Two side members hold the rollers of each lane on a robot's deck. One design must serve all four places.

Datum: lane-side face, rail top, mid-length. Sizes in mm.
- Rails: centres 857 apart, M6 threads 20 behind the face.
- Eight idlers: M8 axle ends, pitch 100, height 67. The motor roller sits in the middle: 12 stub, 14 long, with 10 flats, 10 Nm.
- Cross ties: M6 at 338 and 370, height 22. Pan: M4 at 250, height 14. Fillers: M4 at 435, heights 47 and 63.
- Belt guards: 24 x 8 snap-in openings midway between rollers, height 55.
- Lids rest at height 85.5: M4 at 110 and 290, 22 behind the face. There too: braces, M6 at 252; sensors, M3 at 12 either side of 0 and 380.
- Body walls at 448.5: M4, 17.5 behind the face, heights 48 and 78.
- Load: half of 100 kg.
- 400 a year.

So many fixings on five faces call for a bent channel: a web for the rollers, a lower flange on the rails, an upper flange under the lids, and end tabs for the body walls. All flanges point away from the lane. S235 of 4 mm takes the small threads directly. Holes that must line up are finished after bending, and the part is zinc-plated.

The motor roller drops into a slot 10.4 mm wide, open at the top, whose sides hold its flats against the torque. The slot makes this the weakest section. Counting only the metal below it, the modulus is about 3.5 cm³; 490 N spread over 857 mm gives 53 Nm and 15 MPa.

The upper flange is 800 mm long and stops short of the tabs, so that the bends do not meet. Every frame carries the whole hole pattern, so any frame fits any place.

The part in FreeCAD (millimetres):

```python
"""Lane frame. The lane's side is x = 0; flanges and end tabs point away from it."""

import FreeCAD as App
import Part
from FreeCAD import Vector

SKIN = 1.5
STOUT = 4
TUBE = 40
CLEAR = {3: 3.4, 4: 4.5, 5: 5.5, 6: 6.6, 8: 9, 10: 11}  # ISO 273 clearance holes
SIDES = (-1, 1)  # near and far
FRONT = -1
REAR = 1
WIDTH = 900
SIDE = WIDTH / 2
SIDE_IN = SIDE - SKIN
LID_TOP = {FRONT: 862, REAR: 877}
HIGH_SCREW_Z = 755
RAIL_TOP = HIGH_SCREW_Z + TUBE / 2
RAIL_Y = SIDE_IN - TUBE / 2
ROLLER_D = 50
ROLLER_TOP = 867
ROLLER_PITCH = 100
ROLLER_Z = ROLLER_TOP - ROLLER_D / 2
IDLERS = (-4, -3, -2, -1, 1, 2, 3, 4)
GUARD_DROP = 12
GUARD_CUT = (24, 8)
STUB, STUB_FLATS = (12, 14), 10
FRAME_H, FRAME_FLANGE, FRAME_TOP_L, FRAME_BOLT_X = LID_TOP[FRONT] - SKIN - RAIL_TOP, 35, 800, 20
TAB_SCREW_X, TAB_SCREW_Z = 17.5, (823, 853)
TOP_HOLE_X, TOP_HOLE_Y = 22, (-290, -110, 110, 290)
EYE_Y = (-380, 0, 380)
EYE_PITCH = 24
BRACE_Y = 270
BRACE_SCREW_Y = -18
TIE_Y = 350
TIE_SCREWS = [(-12, 22), (20, 22)]
FILLER_SCREW_Y = 435
FILLER_SCREW_Z = (822, 838)
PAN_SCREWS = [(s * 250, 14) for s in SIDES]
AXES = {"x": Vector(1, 0, 0), "y": Vector(0, 1, 0), "z": Vector(0, 0, 1)}


def place(axis, u, v, level):
    """The point (u, v) on the plane across the axis at this level."""
    return {"x": Vector(level, u, v), "y": Vector(u, level, v), "z": Vector(u, v, level)}[axis]


def outline(axis, level, corners):
    """A closed face; a square corner (u, v, r) is rounded."""
    points = [place(axis, c[0], c[1], level) for c in corners]
    starts, ends, arcs = [], [], []
    for i, p in enumerate(points):
        r = corners[i][2]
        back = (points[i - 1] - p).normalize()
        ahead = (points[(i + 1) % len(points)] - p).normalize()
        starts.append(p + back * r)
        ends.append(p + ahead * r)
        if r:
            inward = back + ahead
            middle = p + inward * r - inward.normalize() * r
            arcs.append(Part.Arc(starts[i], middle, ends[i]).toShape())
        else:
            arcs.append(None)
    edges = []
    for i, arc in enumerate(arcs):
        if arc:
            edges.append(arc)
        edges.append(Part.LineSegment(ends[i], starts[(i + 1) % len(starts)]).toShape())
    return Part.Face(Part.Wire(edges))


def prism(axis, a, b, corners):
    low, high = sorted((a, b))
    return outline(axis, low, corners).extrude(AXES[axis] * (high - low))


def window(axis, a, b, w, h, r=0, at=((0, 0),)):
    signs = [(-1, -1), (1, -1), (1, 1), (-1, 1)]
    return [prism(axis, a, b, [(u + i * w / 2, v + j * h / 2, r) for i, j in signs]) for u, v in at]


def holes(axis, a, b, d, at=((0, 0),)):
    low, high = sorted((a, b))
    return [Part.makeCylinder(d / 2, high - low, place(axis, u, v, low), AXES[axis]) for u, v in at]


def bent(axis, a, b, line, t):
    """A bent strip: line is one face, with sharp corners; the metal lies t to its left (to its right if t is negative)."""
    points, inside = [Vector(u, v, 0) for u, v in line], abs(t)
    ways = [(q - p).normalize() for p, q in zip(points, points[1:])]
    face, back = [], []
    for p, before, after in zip(points, ways[:1] + ways, ways + ways[-1:]):
        q = p + Vector(-before.y - after.y, before.x + after.x, 0) * (t / (1 + before.dot(after)))
        turn = before.cross(after).z * t
        radii = (0, 0) if abs(turn) < 1e-9 else (inside + abs(t), inside)[:: 1 if turn > 0 else -1]
        face.append((p.x, p.y, radii[0]))
        back.append((q.x, q.y, radii[1]))
    return prism(axis, a, b, face + back[::-1])


def span(a, b):
    return (a + b) / 2, abs(b - a)


FILLER_SCREWS = [(s * FILLER_SCREW_Y, z - RAIL_TOP) for s in SIDES for z in FILLER_SCREW_Z]
GUARD_SEATS = [((k + 0.5) * ROLLER_PITCH, ROLLER_Z - RAIL_TOP - GUARD_DROP) for k in range(IDLERS[0], IDLERS[-1])]

fold, top, roller = 2 * STOUT, FRAME_TOP_L / 2, ROLLER_Z - RAIL_TOP
part = bent("y", fold - SIDE_IN, SIDE_IN - fold, [(FRAME_FLANGE, 0), (0, 0), (0, FRAME_H - fold)], -STOUT)
bends = [bent("y", -top, top, [(0, fold), (0, FRAME_H), (FRAME_FLANGE, FRAME_H)], -STOUT)]
cuts = []
for s in SIDES:
    bends.append(bent("z", fold + 3, FRAME_H, [(0, s * (top + 4)), (0, s * SIDE_IN), (FRAME_FLANGE - 3, s * SIDE_IN)], -s * STOUT))
    cuts += holes("y", s * SIDE_IN, s * (SIDE_IN - STOUT), 4, [(TAB_SCREW_X, z - RAIL_TOP) for z in TAB_SCREW_Z])
    cuts += holes("x", 0, STOUT, CLEAR[6], [(s * (TIE_Y + v), z) for v, z in TIE_SCREWS])
    cuts += holes("z", 0, STOUT, CLEAR[6], [(FRAME_BOLT_X, s * RAIL_Y)])
cuts += holes("x", 0, STOUT, CLEAR[8], [(k * ROLLER_PITCH, roller) for k in IDLERS])
z, h = span(roller - STUB[0] / 2, FRAME_H)
cuts += window("x", 0, STUB[1] + 2, STUB_FLATS + 0.4, h, at=[(0, z)])  # the motor roller drops in, and its flats take the torque
cuts += holes("x", 0, STOUT, 4, PAN_SCREWS)
cuts += holes("x", 0, STOUT, CLEAR[4], FILLER_SCREWS)
cuts += window("x", 0, STOUT, *GUARD_CUT, 1, GUARD_SEATS)
cuts += holes("z", FRAME_H - STOUT, FRAME_H, 6, [(TOP_HOLE_X, s * (BRACE_Y + BRACE_SCREW_Y)) for s in SIDES])
cuts += holes("z", FRAME_H - STOUT, FRAME_H, 4, [(TOP_HOLE_X, y) for y in TOP_HOLE_Y])
cuts += holes("z", FRAME_H - STOUT, FRAME_H, 3, [(TOP_HOLE_X, y + s * EYE_PITCH / 2) for y in EYE_Y for s in SIDES])

result = part.multiFuse(bends).removeSplitter().cut(cuts).removeSplitter()
Part.show(result)
```
